- Stops fingers from reaching driven film rollers from behind, past an idler.
- Datum: the face of an upright steel plate, and the top of the tray on which it stands.
- The idler is 25 across and upright, its axis 42.8 in front of the plate. It swings into place with a door, on arms at heights 7 to 11 and 582 to 586, which end 8 beyond its axis toward the plate.
- The gap to the idler may be 6 at most, without contact.
- A 4 mm flange lies on the plate from height 563 upward, and screw ends stand 1 proud of it. It hangs from a deck whose underside is at height 589.
- A 4 mm cable runs along the plate at heights 6 to 10, up to 5 off it.
- The nearest driven roller is 50 across, its axis 84.2 in front of the plate and 22.2 from the idler's, on the side away from the threads. Its rubber runs from height 13 to 579.
- M3 threads in the plate: 14 to one side of the idler's axis, at heights 34, 288 and 542.
- Load: a hand leaning on it. Indoors, 150 a year.

A long narrow gap has to be closed, so an angle of 1.5 mm galvanised sheet is enough: laser-cut, one bend, no coating.

Beside the idler, its leg stands 25.3 mm off the plate. The idler's near side is 42.8 − 12.5 = 30.3 mm away, which leaves 5 mm, under the 6 allowed and with room for a door that shuts slightly off.

The leg runs from 4 to 585 mm above the tray, past the ends of both arms, which leaves openings 4 mm high under and over it. A leg that stopped short of the arms, at 14 and 580 mm, would leave openings 14 and 9 mm high, only 38 mm from a driven roller, where ISO 13857 asks for 120 and 80 mm: fingers could still reach the roller.

The arms end 42.8 − 8 = 34.8 mm off the plate. Below height 12 and above 581 the leg therefore reaches out to 29 mm, which leaves 5.8 mm to them. Up to height 14, foot and leg are cut away 6 mm deep at the plate, which clears the cable by 1 mm.

The foot is 22 mm wide, with three M3 screws spread over the height so that the leg can't be pushed aside. Over the top 24 mm the foot is cut away and the leg is notched 7 mm deep, which steps over the 4 mm flange and its screw ends.

The part in CadQuery (millimetres):

```python
"""Nip guard. Stands on the upright plate behind the idler, notched for the flange and a cable; y = 0 lies on that plate, x = 0 on the idler's axis, and the tray's top is at z = 228"""

from math import cos, radians, sin
import cadquery as cq


def polar(r, angle, centre=(0, 0)):
    return (centre[0] + r * cos(radians(angle)), centre[1] + r * sin(radians(angle)))


CLEAR = {3: 3.4, 4: 4.5, 5: 5.5, 6: 6.6, 8: 9, 10: 11}  # clearance holes, ISO 273
BACK_T = 3
BACK_Y = 88
BACK_FACE = BACK_Y - BACK_T
DOOR_Y = -62
DOOR_HINGE_X = -98
BOLT_BODY = 12
BOLT_Y = DOOR_Y - BOLT_BODY / 2
DOOR_HINGE = (DOOR_HINGE_X, BOLT_Y)
ROLLER_D = 50
IDLER_D = 25
FIRST_LANE, LANE_GAP, LANE_ANGLES = 37, 2.5, (102, 140, 131, 154, 146)
LANES = [FIRST_LANE + k * ((ROLLER_D + IDLER_D) / 2 + LANE_GAP) for k in range(len(LANE_ANGLES))]
LAST_IDLER = polar(LANES[-1], LANE_ANGLES[-1], DOOR_HINGE)
FINGER_GAP = 5  # the guard stands so near the idler
NIP_T, NIP_FOOT, NIP_Z, NIP_NOTCH, NIP_SCREWS = 1.5, 22, (232, 813), (7, 24), [(-14, z) for z in (262, 516, 770)]
NIP_CABLE, NIP_END, NIP_ENDS_Z = (6, 10), 29, (240, 809)  # the cable's notch; below and above these heights the leg reaches further, toward the ends of the idler's arms


def block(x, y, z):
    return cq.Workplane("XY").box(x[1] - x[0], y[1] - y[0], z[1] - z[0], centered=False).translate((x[0], y[0], z[0]))


reach, (depth, drop) = BACK_FACE - LAST_IDLER[1] - IDLER_D / 2 - FINGER_GAP, NIP_NOTCH
bend = 2 * NIP_T  # outer radius of the fold

guard = (
    cq.Workplane("XY", origin=(0, 0, NIP_Z[0]))
    .moveTo(0, -NIP_END)
    .lineTo(0, -bend)
    .tangentArcPoint((-bend, 0), relative=False)
    .lineTo(-NIP_FOOT, 0)
    .lineTo(-NIP_FOOT, -NIP_T)
    .lineTo(-bend, -NIP_T)
    .tangentArcPoint((-NIP_T, -bend), relative=False)
    .lineTo(-NIP_T, -NIP_END)
    .close()
    .extrude(NIP_Z[1] - NIP_Z[0])
)
screws = cq.Workplane("XZ").pushPoints(NIP_SCREWS).circle(CLEAR[3] / 2).extrude(NIP_T)

result = (
    guard
    .cut(block((-NIP_T, 0), (-NIP_END, -reach), NIP_ENDS_Z))  # room for the idler
    .cut(block((-NIP_FOOT, 0), (-NIP_CABLE[0], 0), (NIP_Z[0], NIP_Z[0] + NIP_CABLE[1])))
    .cut(block((-NIP_FOOT, 0), (-depth, 0), (NIP_Z[1] - drop, NIP_Z[1])))
    .cut(screws)
)
```
